Inside a robot's head a lidar hangs upside down above the neck. Design the support for it: one shape, used once on the left and once, turned round, on the right. That makes 4,000 a year.

The datum is the centre of the neck's flat top. It has M3 threads 4 mm before and behind, 10 mm to each side, and a 9 mm cable hole in the middle that must stay open. The lidar's base faces up, 102 mm above, with M3 threads 18 mm before and behind and 24 mm to each side. Its body is 65 mm square and hangs 60 mm down. The view to the front must stay free.

The head's shell leaves 32 mm to each side at the neck and 44 mm from 25 mm up. The whole head, about 1 kg, hangs on the pair and may be jerked sideways at 2 g.

One strip of sheet can reach from the neck, round the lidar's side and over its base. It is laser-cut from 2 mm S355, bent three times at 2 mm inside radius, and painted.

The foot starts 5.5 mm from the centre, so the pair leaves the cable hole open. The strip then slants outward, within the narrow part of the shell, and rises 35 mm from the centre, 2.5 mm clear of the lidar. At the top it turns inward over the base. There it widens from 20 to 46 mm to take the two screws 36 mm apart.

The leg stands at the side, only 20 mm wide, so the front is free. Sideways is its weak direction: 10 N at 102 mm is 1.0 N m, and 1,020 / (20 x 2² / 6) = 77 MPa, or 116 MPa across the foot's two holes, well below the steel's 355. All four holes are 3.4 mm.

The model, in OpenSCAD:

```openscad
// Head bracket, as it stands on the left. X is forward, Y to the left, Z up; the origin is 386 mm below the centre of the neck's top.

$fn = 96;
eps = 0.01;

CLEAR_3 = 3.4;

NECK_POST = [34, 286, 386];  // across, foot, top
NECK_SCREWS = [[-4, 10], [4, 10]];
SHEET = 2;
BEND_R = 2;
LIDAR_TOP = 488;
LIDAR_SCREWS = [[-18, 24], [18, 24]];
HEAD_BRACKET = [
    [5.5, NECK_POST[2] + SHEET],
    [20, NECK_POST[2] + SHEET],
    [35, 422],
    [35, LIDAR_TOP],
    [18, LIDAR_TOP]
];
BRACKET_LEG = 20;
BRACKET_TAB = [46, 11];

function heading(p, q) = atan2(q[1] - p[1], q[0] - p[0]);
function left(a) = [-sin(a), cos(a)];

// Arc of radius r about the centre of the bend at corner i.
function bend(line, i, r, steps = 24) =
    let (
        a = heading(line[i - 1], line[i]),
        b = heading(line[i], line[i + 1]),
        centre = line[i] + BEND_R * (left(a) + left(b)) / (1 + cos(b - a))
    )
    [for (k = [0 : steps]) centre - r * left(a + (b - a) * k / steps)];

// One face of the sheet, t outside the line of inner corners.
function face(line, t) =
    let (n = len(line) - 1)
    concat(
        [line[0] - t * left(heading(line[0], line[1]))],
        [for (i = [1 : n - 1]) each bend(line, i, BEND_R + t)],
        [line[n] - t * left(heading(line[n - 1], line[n]))]
    );

// Sheet bent along a line of inner corners that turns left, centred across.
module bent(line, width) {
    inner = face(line, 0);
    outer = face(line, SHEET);
    rotate([90, 0, 90])
        linear_extrude(width, center = true)
            polygon(concat(outer, [for (i = [len(inner) - 1 : -1 : 0]) inner[i]]));
}

module screw_holes(spots, z) {
    for (p = spots)
        translate([p[0], p[1], z - eps])
            cylinder(d = CLEAR_3, h = SHEET + 2 * eps);
}

tab = HEAD_BRACKET[len(HEAD_BRACKET) - 1][0];

difference() {
    union() {
        bent(HEAD_BRACKET, BRACKET_LEG);
        translate([-BRACKET_TAB[0] / 2, tab, LIDAR_TOP])
            cube([BRACKET_TAB[0], BRACKET_TAB[1], SHEET]);
    }
    screw_holes(NECK_SCREWS, NECK_POST[2]);
    screw_holes(LIDAR_SCREWS, LIDAR_TOP);
}
```
